We need the lower half of a desk clamp for a monitor arm: the piece that reaches under the desk and carries the clamp screw.

It bolts to the flat front face of an upright steel bracket, 72 mm wide. The bracket has four 8.4 mm holes for M8 screws put in from behind: two rows, 40 mm apart, with 36 mm between the holes of a row. The jaw hangs on either row. Take that face and the centre line of the row in use as datum. The bracket backs the jaw for at least 20 mm below the holes.

The clamp screw is M10, upright, 38 mm in front of the face and midway between the holes. It runs in a steel nut, 16 mm across flats and 8.4 mm high. The nut's seat must lie 35 mm below the holes, which gives the clamp its range. Keep the upright part within 10 mm of the bracket's face, since the desk's edge comes next.

The screw pushes down with 3.6 kN. Make 60,000 a year.

An L-shaped piece does this: a leg against the bracket and a foot under the desk. I take 8 mm S355MC strip, 72 mm wide like the bracket, formed in a progressive die with an 8 mm inside bend. This cold-forming grade bears a bend as tight as its thickness; plain S355 may crack there.

The force acts 34 mm from the leg's middle: 3,600 x 34 / (72 x 8² / 6) = 159 MPa, well below the steel's 355. At this thickness the leg can be tapped M8 directly, so no loose nuts are needed on the desk side.

The M10 nut is welded on top of the foot over an 11 mm clearance hole. Its 8.4 mm of thread is hardly more than the 8 mm plate would give, but it saves tapping the foot. The screw's thrust then presses the nut onto the plate and does not pull on the weld. The foot runs 18 mm past the screw's axis, which seats the nut and leaves room for its weld. Powder coat follows the welding, so the weld is covered too.

The model, in CadQuery:

```python
"""Clamp jaw, drawn on the bracket's upper row of holes.

The bracket's face is y = 41 and the holes' centre line is z = -45; the desk lies toward -y, and z points up.
"""

import cadquery as cq

DESK_EDGE = 33
STEEL_T, CLAMP_W, BEND_R = 8, 72, 8
BRACKET_Y = DESK_EDGE + STEEL_T
JAW_ROWS = (-45, -85)
JAW_SCREW_X = 18
JAW_Z = -80
JAW_LEG = 47
JAW_FRONT = -15
CLAMP_Y = 3

inner, under, top = BRACKET_Y - STEEL_T, JAW_Z - STEEL_T, JAW_Z + JAW_LEG

jaw = (
    cq.Workplane("YZ")
    .polyline(
        [
            (JAW_FRONT, JAW_Z),
            (inner, JAW_Z),
            (inner, top),
            (BRACKET_Y, top),
            (BRACKET_Y, under),
            (JAW_FRONT, under),
        ]
    )
    .close()
    .extrude(CLAMP_W / 2, both=True)
    .edges(cq.selectors.NearestToPointSelector((0, inner, JAW_Z)))
    .fillet(BEND_R)
    .edges(cq.selectors.NearestToPointSelector((0, BRACKET_Y, under)))
    .fillet(BEND_R + STEEL_T)
    .edges("(|Z and <Y) or (|Y and >Z)")
    .fillet(8)
)

jaw = (
    jaw.copyWorkplane(cq.Workplane("XY", origin=(0, 0, JAW_Z)))
    .pushPoints([(0, CLAMP_Y)])
    .hole(11)
    .copyWorkplane(cq.Workplane("XZ", origin=(0, inner, 0)))
    .pushPoints([(-JAW_SCREW_X, JAW_ROWS[0]), (JAW_SCREW_X, JAW_ROWS[0])])
    .hole(8)
)

result = jaw
```
